One end of a brush hood stands open near the glass, and the brush throws water out there. Design the flap that closes it. Coordinates: x outward from the brush's axis, z up from the glass.

- It mounts on the hood's flat end face. M4 threads at (-70.9, 73.6), (-31.6, 65.9), (-23.3, 51.1), (33.8, 109.3) and (73.1, 101.6).
- A skirt laps over it outside, using the last two threads, and closes the end from x = 37 outward.
- The brush is 130 mm across, with its axis 56 mm up.
- The head can be set up to 10 mm lower. The flap must then not fold inward under the brush.
- Module clamps, 15 mm high, strike it from both directions of travel.
- Sun, water and 60 °C glass.
- Yearly need: 200.

Being hit by clamps rules out anything stiff, so the flap is cut from 2 mm EPDM sheet. Five 4.5 mm holes match the threads, and the upper part lies flat on the end face.

Below, it covers from x = -86 to 34. That reaches past the brush on the inner side, and on the outer side stops just short of where the skirt takes over.

The hem hangs about 2 mm above the glass. With the head set 10 mm lower it will touch, so the flap leans outward by 44 degrees from about 30 mm up, and its hem stands 26 mm outside the face. Pressed down, it slides further out, away from the bristles.

That bend has a 20 mm inside radius, wide enough for the rubber to flex without a crease. It must be vulcanised in, because sheet that is already cured springs back flat and the hem would lose its outward lean. So uncured sheet is cured on a form, and the outline and holes are cut afterwards.

The model, in CadQuery:

```python
"""Side flap. x is from the robot's middle, which puts the brush's axis at x = 493.8; z is up from the glass, and the hood's end face is at y = 600."""

from math import cos, radians, sin, tan
import cadquery as cq

RAIL_X, RAIL_Z, HEAD_TILT = 399, 66, 11
HOOD_Y = 600
CAP_SCREWS = [(22, 12), (62, 12)]
WRAP_SCREWS = [(118, 67), (158, 67)]
ARM_SCREW = (73, -1)
RUBBER = 2
SIDE_FLAP = (408, 528)  # its hem, from the robot's middle
CLEAR = {3: 3.4, 4: 4.5, 5: 5.5, 6: 6.6}


def level(x, z):
    """A point of the head's frame, in the robot's x and z."""
    a = radians(HEAD_TILT)
    return RAIL_X + x * cos(a) + z * sin(a), RAIL_Z - x * sin(a) + z * cos(a)


def flap(corners, rounding, holes, span, knee, flare, hem, radius):
    """A rubber flap on a hood's end, in the robot's x and z: flat through corners, the second of them rounded, and flared out between span from knee down to hem."""
    angle = radians(flare)
    top = knee + (radius + RUBBER) * tan(angle / 2) + 1
    inner, outer = HOOD_Y + RUBBER, HOOD_Y
    middle = (span[0] + span[1]) / 2

    plate = (
        cq.Workplane("XZ", origin=(0, HOOD_Y, 0))
        .polyline([(span[0], top), *corners, (span[1], top)])
        .close()
        .extrude(-RUBBER)
        .edges(cq.selectors.NearestToPointSelector((corners[1][0], HOOD_Y + RUBBER / 2, corners[1][1])))
        .fillet(rounding)
        .pushPoints(holes)
        .hole(CLEAR[4])
    )

    # section of the bent sheet, with sharp corners at the knee
    shift = RUBBER / 2 * tan(angle / 2)
    hem_y = HOOD_Y + RUBBER / 2 + (knee - hem) * tan(angle)
    dy, dz = RUBBER / 2 * cos(angle), RUBBER / 2 * sin(angle)
    skirt = (
        cq.Workplane("YZ", origin=(span[0], 0, 0))
        .polyline([
            (inner, top),
            (inner, knee + shift),
            (hem_y + dy, hem + dz),
            (hem_y - dy, hem - dz),
            (outer, knee - shift),
            (outer, top),
        ])
        .close()
        .extrude(span[1] - span[0])
        .edges(cq.selectors.NearestToPointSelector((middle, inner, knee + shift)))
        .fillet(radius)
        .edges(cq.selectors.NearestToPointSelector((middle, outer, knee - shift)))
        .fillet(radius + RUBBER)
    )
    return plate.union(skirt)


corners = [level(13, 22), level(44, 70), level(166, 86), level(166, 56)]
holes = [level(*p) for p in WRAP_SCREWS + CAP_SCREWS + [ARM_SCREW]]

result = flap(corners, 8, holes, SIDE_FLAP, 30, 44, 3, 20)
```
